At the cable entry of a servo motor's terminal box, this part grips two cables, presses their rubber seal and holds a loose lower jaw in place. Service staff fit it after the plugs have been passed through.

- Origin: middle of the entry on the box's rear face, seen from behind; x right, y up.
- Cables at (-7, 0) and (8.5, 0), 12.2 and 8.8 mm across. Neither can be threaded through a closed hole.
- Seal: 13 mm long, in a chamber 14.5 mm deep, 32 by 17.5 mm with 6 mm corners. It needs about 0.5 mm of end squeeze.
- Lower jaw: top at y = -3. Its plate is 27.5 mm wide and 3 mm thick, and its collar, inside the chamber, is 31.8 mm wide.
- Two 2.9 mm tapping screws at (±20.3, 0).
- The box's end is 51 mm wide, from y = -11.5 to 11.5.
- A tug of 50 N on either cable; flame-retardant; 6,000 needed yearly.

Since the plugs are already on, the cables cannot pass through holes. The clamp is open downward instead: two slots run from the cables' places into a 27.6 mm wide opening, which the jaw fills.

The plate is 3 mm thick and covers the box's end. Its two legs reach down beside the jaw and lap the jaw's wider collar by up to 2 mm a side, so the clamp's two screws hold both parts.

A collar enters the chamber by 2 mm with 0.1 mm of play all round. That leaves 12.5 mm for the 13 mm seal and gives the end squeeze.

The slots are narrowest at the plate's inner face, 0.6 mm under the cables' size, and bite the jackets there. They widen both ways from that face, so a two-part mould without slides is enough. PA6 with 30 per cent glass, class V0, is stiff and flame-retardant. The screw holes are 3.4 mm.

CAD program (CadQuery, mm):

```python
"""Cable clamp. Open downward, so that it drops over cables that have their plugs on."""

from math import radians, tan
import cadquery as cq

LID_H = 27.5
LID_DRAFT = 1.5
LID_EDGE_R = 2.5
DOME_W = 50.6
ENTRY_FLOOR = 4.5
ENTRY_AXIS, ENTRY_SCREW_X, ENTRY_PLATE_T = 16, 20.3, 3
ENTRIES = [(7, 13), (-8.5, 10)]  # place and mouth for the power cable and the feedback cable
JAW_W, JAW_TOP = 27.5, -3  # the clamp's lower jaw; its top lies under the cables' axes
CABLE_D, CABLE_BITE = (12.2, 8.8), 0.6  # screened servo cables
CHAMBER_W = 32
CHAMBER_H = 17.5
CHAMBER_R = 6
COLLAR_L, COLLAR_PLAY = 2, 0.1
CLEARANCE = {3: 3.4, 4: 4.5, 5: 5.5}  # ISO 273 medium


def lean(height, degrees):
    return height * tan(radians(degrees))


ENTRY_HOLES = [(-x, mouth, cable) for (x, mouth), cable in zip(ENTRIES, CABLE_D)]
ENTRY_SCREWS = [(ENTRY_SCREW_X, 0), (-ENTRY_SCREW_X, 0)]


def chamber_outline(grow=0):
    return (
        cq.Sketch()
        .rect(CHAMBER_W + 2 * grow, CHAMBER_H + 2 * grow)
        .vertices()
        .fillet(CHAMBER_R + grow)
        .reset()
    )


def clamp_blank():
    """Clamp and jaw as one: a plate with a collar that enters the seal's chamber; Z points away from the lid."""
    low, high, side = ENTRY_FLOOR - ENTRY_AXIS, LID_H - ENTRY_AXIS, DOME_W / 2 + 0.4
    top = side - lean(high - low, LID_DRAFT)
    outline = (
        cq.Sketch()
        .polygon([(side, low), (top, high), (-top, high), (-side, low), (side, low)])
        .vertices("<Y")
        .fillet(2)
        .reset()
        .vertices(">Y")
        .fillet(LID_EDGE_R)
        .reset()
    )
    plate = (
        cq.Workplane("XY")
        .placeSketch(outline)
        .extrude(ENTRY_PLATE_T, taper=3)
        .faces(">Z")
        .edges()
        .fillet(1)
    )
    collar = (
        cq.Workplane("XY")
        .placeSketch(chamber_outline(-COLLAR_PLAY))
        .extrude(-COLLAR_L, taper=2)
    )
    return plate.union(collar).faces("<Z").edges().chamfer(0.4)


def cable_way(x, mouth, cable, drop):
    """Narrowest at the plate's inner face, where it bites the cable's jacket; drop draws it out downward."""
    bite = cable - CABLE_BITE
    return (
        cq.Workplane("XY", origin=(x, -drop / 2, -COLLAR_L))
        .slot2D(drop + cable, cable, 90)
        .workplane(offset=COLLAR_L)
        .slot2D(drop + bite, bite, 90)
        .workplane(offset=ENTRY_PLATE_T)
        .slot2D(drop + mouth, mouth, 90)
        .loft(ruled=True)
    )


def jaw_room(grow):
    """What lies under the split: the plate's middle, and the collar's whole width, which the clamp's legs hold in."""
    below = cq.Workplane("XY", origin=(0, JAW_TOP + grow - LID_H / 2, 0))
    middle = below.rect(JAW_W + 2 * grow, LID_H).extrude(2 * ENTRY_PLATE_T)
    under = (
        cq.Workplane("XY", origin=(0, JAW_TOP + grow - LID_H / 2, 0))
        .rect(DOME_W, LID_H)
        .extrude(-2 * COLLAR_L)
    )
    return middle.union(under)


clamp = clamp_blank().cut(jaw_room(0.05))
for x, mouth, cable in ENTRY_HOLES:
    clamp = clamp.cut(cable_way(x, mouth, cable, -2 * JAW_TOP))
clamp = (
    clamp.faces(">Z")
    .workplane(origin=(0, 0, 0))
    .pushPoints(ENTRY_SCREWS)
    .hole(CLEARANCE[3])
)

result = clamp
```
